- Holds the top deck of a small indoor robot above its floor plate. Eight per robot, 2,400 a year.
- The plates' facing surfaces are 102 mm apart.
- An M5 screw comes in on the post's axis at each end. It reaches 9 mm in from the floor plate and 8 mm from the deck.
- Two of the eight also carry a 3 mm side panel, held by M4 screws 40 mm above and below mid-height.
- At those two, the axis lies 14 mm inside the deck's edge, and the panel's outer face must not pass that edge.
- Load: a share of 20 kg on the deck, and side pushes from people moving the robot.

At 2,400 a year the cheapest post is one that needs almost no machining. Stock 20 × 20 mm slotted profile in 6063-T6 is sawn to 102 mm, and its core hole is tapped M5 from both ends.

The threads are 14 mm deep, so neither screw bottoms. The 6.2 mm slots take M4 T-slot nuts, so the same post carries a side panel at any height without cross holes. With half the profile at 10 mm and a 3 mm panel, the panel's face stays 1 mm inside the deck's edge.

The square ends stand flat on both plates and resist tipping better than a thin round spacer would. The weight on each post is small, so strength doesn't set the section.

The part in CadQuery (millimetres):

```python
"""Post."""

import cadquery as cq

CORE = {3: 2.5, 4: 3.3, 5: 4.2, 6: 5, 8: 6.8}
POST_H, POST_W, POST_THREAD = 102, 20, 14
POST_SLOT, POST_LIP, POST_GROOVE, POST_WEB, POST_CORE, POST_CORNER = 6.2, 1.6, 11, 6.6, 7.8, 0.8  # profile 20 x 20, slot 6


def post_outline():
    """Corners of the slotted profile, anticlockwise."""
    half, core = POST_W / 2, POST_CORE / 2
    flank = [(core, POST_GROOVE / 2 - POST_WEB + core), (POST_WEB, POST_GROOVE / 2), (half - POST_LIP, POST_GROOVE / 2), (half - POST_LIP, POST_SLOT / 2), (half, POST_SLOT / 2), (half, half - POST_CORNER)]
    side = [(x, -y) for x, y in reversed(flank)] + flank
    return [(x * c - y * s, x * s + y * c) for c, s in ((1, 0), (0, 1), (-1, 0), (0, -1)) for x, y in side]


post = (
    cq.Workplane("XY")
    .polyline(post_outline())
    .close()
    .circle(CORE[5] / 2)
    .extrude(POST_H)
    .faces("<Z")
    .workplane(origin=(0, 0, 0))
    .hole(5, POST_THREAD)  # M5
    .faces(">Z")
    .workplane(origin=(0, 0, POST_H))
    .hole(5, POST_THREAD)  # M5
)

result = post
```
